Design the hollow corner that turns a robot's forearm square to its elbow joint. 5,000 a year, one each.

Datum is the point where the two port axes cross at 90°. Each port's mating plane is 68.5 mm from it. Both neighbours have a toothed rim from 37 to 46 mm radius: sixteen V teeth that stand 1.3 mm past the mating plane, with flanks at 30° to it. Between the teeth the rim stays 0.3 mm short of the plane. One tooth is 2 mm wider and points toward the other port.

Two half rings grip each pair of rims. They need a lip of 46 mm radius, 2.6 mm thick, with a 30° back face down to a throat of 43.4 mm radius. They fill the space out to 57 mm radius and 5.5 mm each side of the plane; a rubber band over them is 13 mm wide. The neighbours' bodies are 117 mm across.

Peak moment is 150 N m under power, and up to 230 N m when the brake stops the arm. Wires with plugs pass through. IP54, wet wiping, no sharp outside edges.

A smooth hollow corner with two precise ends suits a casting with machined rims. A356 is gravity die cast round a sand core, because no solid core could be drawn from a closed bend. Rims and recesses are then turned and milled.

The body is a quarter bend of 116.4 mm diameter on a 62 mm radius, just under its neighbours' size so that casting tolerance doesn't show as a step. The wall is 4.5 mm round the outside of the bend, set by casting: 230 N m gives only about 8 MPa at the throat, the narrowest section.

Each rim has the lip, back face and throat that the half rings need. Its recesses are 1.8 mm deep for 1.3 mm teeth, so the flanks seat and the tips stay clear. The wide recess has play on its flanks and only sets the angle. Behind each throat a 6 mm web carries the load out to the wall. The 74 mm openings pass wires and plugs.

The outer edge of each end face lies bare beside the band. Left square it would be a sharp outside edge, so it has a 0.3 mm chamfer.

Where webs and wall meet, a casting can tear at a sharp inside corner, so the core gives these corners a 3 mm radius. With a 4.5 mm wall all round, the two webs would meet in the crotch of the bend and leave that radius no room. The core is therefore 1 mm smaller in radius and sits 1 mm further out: the wall grows to 5.5 mm at the sides and 6.5 mm in the crotch, for about 40 g more.

The part in build123d (millimetres):

```python
"""Elbow bend."""

from dataclasses import dataclass
from math import cos, radians, sin, tan
from build123d import *

UPPER_ARM_OFFSET = 176
FOREARM_OFFSET = 39
LEAD_IN = ("c", 0.5)
EDGE = ("c", 0.3)


@dataclass(frozen=True)
class Module:
    """One size of joint."""

    name: str
    r: float  # barrel
    end: float  # crossing to the barrel's output end
    mate: float  # crossing to the plane where the next link begins
    port: float  # crossing to the side port's end
    band: float  # width of the seam band
    top: float  # crossing to the top of the lid
    rim: float  # crossing to the middle of the slanted rim
    slant: float
    crown: float  # radius of the lid's edge
    clamped: bool
    gear: int  # strain wave size
    gear_r: float  # flanges of circular spline and output bearing
    gear_circle: float
    gear_screw: tuple
    gear_flange: float  # thickness of each of the two
    teeth: float  # width of the teeth, as in the catalogue set of that size
    cup: float  # from the flexspline's boss to the circular spline's face, likewise
    sunk: float  # how deep the cup stands in the output bearing
    face: float  # z of the output bearing's face
    race_r: float
    race: float  # width of the inner ring
    outer_r: float  # body of the outer ring
    hub_screw: tuple  # flexspline and output flange to the inner ring
    hub: float  # what that screw clamps
    cup_screws: tuple  # circle radius, count
    flange_screws: tuple
    front: tuple  # front motor bearing: bore, outside
    stator: tuple  # outside, bore, stack, end winding, slots
    rotor: tuple  # bore, poles
    preload: tuple  # the motor bearings' wave washer: turns, free height, newtons as fitted
    star_r: float
    spokes: int
    brake_spring: tuple  # thickness, free height, newtons as fitted
    post: float  # standoff from board to lid
    lid_angles: tuple
    shield_angles: tuple
    brake_angle: float
    lead_r: float  # where the leads leave the winding
    lead_angle: float
    motor_socket: tuple  # radius and angle on the board
    guide_angle: float  # of the wire guide's two screws, each side of the wire way

    neck = property(lambda j: j.port - (j.band / 2 if j.clamped else j.band))  # where the neck's skin ends
    seat = property(lambda j: j.cup_z + j.cup)  # the gear's seat on the web
    cup_z = property(lambda j: j.face + j.race - j.sunk)
    pitch_r = property(lambda j: 1.27 * j.gear)
    front_z = property(lambda j: j.seat + WEB_LIP + WAVE_WASHER)
    stack_z = property(lambda j: j.seat + WEB + 1.5 + j.stator[3])
    winding_z = property(lambda j: j.stack_z + j.stator[2] + j.stator[3])
    winding_r = property(lambda j: (j.stator[0] + j.stator[1]) / 4)
    deck = property(lambda j: j.winding_z + 1.5)  # the end shield's seat
    shield_z = property(lambda j: j.deck + SHIELD)
    board_z = property(lambda j: j.shield_z + BOARD_POST)
    post_z = property(lambda j: j.board_z + BOARD + j.post)
    shaft_top = property(lambda j: j.shield_z + CLIP_Z + CLIP + CLIP_EDGE)
    encoder_z = property(lambda j: j.board_z + BOARD + READER + READER_GAP)
    guide_z = property(lambda j: j.board_z + BOARD + GUIDE_POST)
    guide_angles = property(lambda j: (-j.guide_angle, j.guide_angle))
    board_angles = property(lambda j: j.lid_angles + j.guide_angles)
    room_r = property(lambda j: j.r - 4.6)
    board_r = property(lambda j: j.r - 5)
    post_r = property(lambda j: j.r - 9)
    pot_r = property(lambda j: j.stator[0] / 2 + 4)
    wire_r = property(lambda j: j.pot_r + 3)
    pin_r = property(lambda j: j.star_r - 2.5)
    cam_circle = property(lambda j: (SHAFT_BORE + j.front[0]) / 4)
    clamp_r = property(lambda j: j.r - BAND_SEAT)
    clamp_screw_r = property(lambda j: j.lip_r + 4.4)
    lip_r = property(lambda j: j.clamp_r - 11)
    throat_r = property(lambda j: j.lip_r - LIP)
    bore_r = property(lambda j: j.lip_r - 9 if j.clamped else SPIGOT_R - 2)


MEDIUM = Module("Medium", r=58.5, end=62, mate=(UPPER_ARM_OFFSET - FOREARM_OFFSET) / 2, port=(UPPER_ARM_OFFSET - FOREARM_OFFSET) / 2, band=13, top=68, rim=43.5, slant=17, crown=10, clamped=True,
                gear=25, gear_r=55, gear_circle=51, gear_screw=(4, 20), gear_flange=6, teeth=10, cup=31.8, sunk=4.8,
                face=-56, race_r=38, race=13, outer_r=46, hub_screw=(5, 12), hub=5, cup_screws=(19, 12), flange_screws=(30, 12),
                front=(35, 47), stator=(85, 63, 15, 4.5, 18), rotor=(51, 20), preload=(2, 4, 160), star_r=38, spokes=2, brake_spring=(0.55, 1.5, 430), post=22,
                lid_angles=(45, 135, 225, 315), shield_angles=(75, 165, 255, 345), brake_angle=105, lead_r=39.5, lead_angle=280, motor_socket=(46, 190), guide_angle=25)
WEB, WEB_LIP = 8.5, 1.5
SHAFT_BORE = 17.5
SHIELD = 5
WAVE_WASHER = 1.5
STAR_Z = 2
STAR = 1.5
FRICTION_WASHER = 1
BRAKE_SPRING = 1
CLIP_Z = STAR_Z + STAR + FRICTION_WASHER + BRAKE_SPRING
CLIP = 1.2
CLIP_EDGE = 1.7
READER = 0.9
READER_GAP = 0.4
BOARD = 1.6
BOARD_POST = 12
GUIDE_POST = 15
FLANK = 30
TEETH = 16
RECESS = 1.8
LAND = 0.3
WIDE_TOOTH, WIDE_RECESS = 2, 3.6  # the wide tooth only clocks the rims: its flanks stay 0.4 clear, and the other fifteen seat
LIP = 2.6
BAND_SEAT = 1.5
SPIGOT_R = 39
SPIGOT = 10.5
BEND_R, BEND_WALL = MEDIUM.r - 0.3, 4.5
CORE_SHIFT, CORE_FILLET = 1, 3  # the core keeps off the crotch, where the radii of both webs need room
UP = (Align.CENTER, Align.CENTER, Align.MIN)
FLIP = Rot(180, 0, 0)


def slope(angle):
    return tan(radians(angle))


def polar(radius, angle, z=0):
    return (radius * cos(radians(angle)), radius * sin(radians(angle)), z)


def evenly(count, start=0):
    return [start + 360 * k / count for k in range(count)]


def section(profile):
    """The half section of a round piece, in the XZ plane."""
    with BuildSketch() as half:
        with BuildLine():
            Polyline([corner[:2] for corner in profile], close=True)
        make_face()
        for r, z, kind, size in (corner for corner in profile if len(corner) > 2):
            (chamfer if kind == "c" else fillet)(half.vertices().sort_by_distance((r, z, 0))[0], size)
    return Plane.XZ * half.sketch.face()


def ring_profile(inner, outer, z0, z1, edge=()):
    return [(inner, z0, *edge), (outer, z0, *edge), (outer, z1, *edge), (inner, z1, *edge)]


def turned(profile):
    with BuildPart() as piece:
        revolve(section(profile), Axis.Z)
    return piece.part


def lip_profile(j, face=0):
    """A clamp rim from its bore to its throat; z runs from the mating plane into the piece."""
    return [(j.bore_r, face), (j.lip_r, face), (j.lip_r, LIP), (j.throat_r, LIP + LIP * slope(FLANK))]


def sleeve_profile(j):
    """The sleeve of a screwed connection from its bore to its band seat; z runs from its mouth inward."""
    return [(j.bore_r, SPIGOT), (SPIGOT_R, SPIGOT), (SPIGOT_R, 0, *LEAD_IN), (j.clamp_r, 0, *EDGE), (j.clamp_r, j.band)]


def vees(j, height, way):
    """The teeth (way -1) or the recesses (way 1) of a clamp rim."""
    with BuildPart() as ring:
        for angle in evenly(TEETH):
            flat = (WIDE_RECESS if way > 0 else WIDE_TOOTH) / 2 if angle == 0 else 0
            root, tip = (flat + (RECESS - z) / slope(FLANK) for z in (-LAND, height))
            with BuildSketch(Plane.YZ.rotated((0, 0, angle)).offset(j.bore_r - 2)):
                with BuildLine():
                    Polyline([(-root, -way * LAND), (root, -way * LAND), *[(y, way * height) for y in sorted({tip, -tip}, reverse=True)]], close=True)
                make_face()
            extrude(amount=j.lip_r - j.bore_r + 3, dir=polar(1, angle))
        if way < 0:
            revolve(section(ring_profile(j.bore_r, j.lip_r, -height, LAND)), Axis.Z, mode=Mode.INTERSECT)
    return ring.part


def port_place(j):
    """The mating plane of the port on +X, with z into the piece and x toward the other port."""
    return Pos(j.port, 0, 0) * Rot(0, -90, 0)


def port_profile(j):
    depth = j.port - j.neck + 1
    return [*lip_profile(j), (j.throat_r, depth), (j.bore_r, depth)] if j.clamped else [*sleeve_profile(j)[:-1], (j.clamp_r, depth), (j.bore_r, depth)]


BEND_PORTS = (Pos(0, 0, MEDIUM.port) * FLIP, port_place(MEDIUM))


def quarter_torus(radius, outward=0):
    with BuildPart() as torus:
        with BuildSketch(Plane.XY.offset(MEDIUM.neck)), Locations((-outward, 0)):
            Circle(radius)
        revolve(axis=Axis((MEDIUM.neck, 0, MEDIUM.neck), (0, -1, 0)), revolution_arc=90)
    return torus.part


def bend_room(beyond=0):
    with BuildPart() as room:
        add(quarter_torus(BEND_R - BEND_WALL - CORE_SHIFT, CORE_SHIFT))
        for port in BEND_PORTS:
            split(bisect_by=Plane(port).offset(MEDIUM.band / 2 + 6))
        fillet(room.faces().filter_by(GeomType.PLANE).edges(), CORE_FILLET)
        with Locations([port * Pos(0, 0, -beyond) for port in BEND_PORTS]):
            Cylinder(MEDIUM.bore_r, beyond + MEDIUM.band, align=UP)
    return room.part


with BuildPart() as bend:
    add(quarter_torus(BEND_R))
    chamfer(bend.faces().filter_by(GeomType.PLANE).edges(), EDGE[1])  # these edges lie bare beside the bands
    with Locations(*BEND_PORTS):
        add(turned(port_profile(MEDIUM)))
        add(vees(MEDIUM, RECESS, 1), mode=Mode.SUBTRACT)
    add(bend_room(), mode=Mode.SUBTRACT)

result = bend.part
```
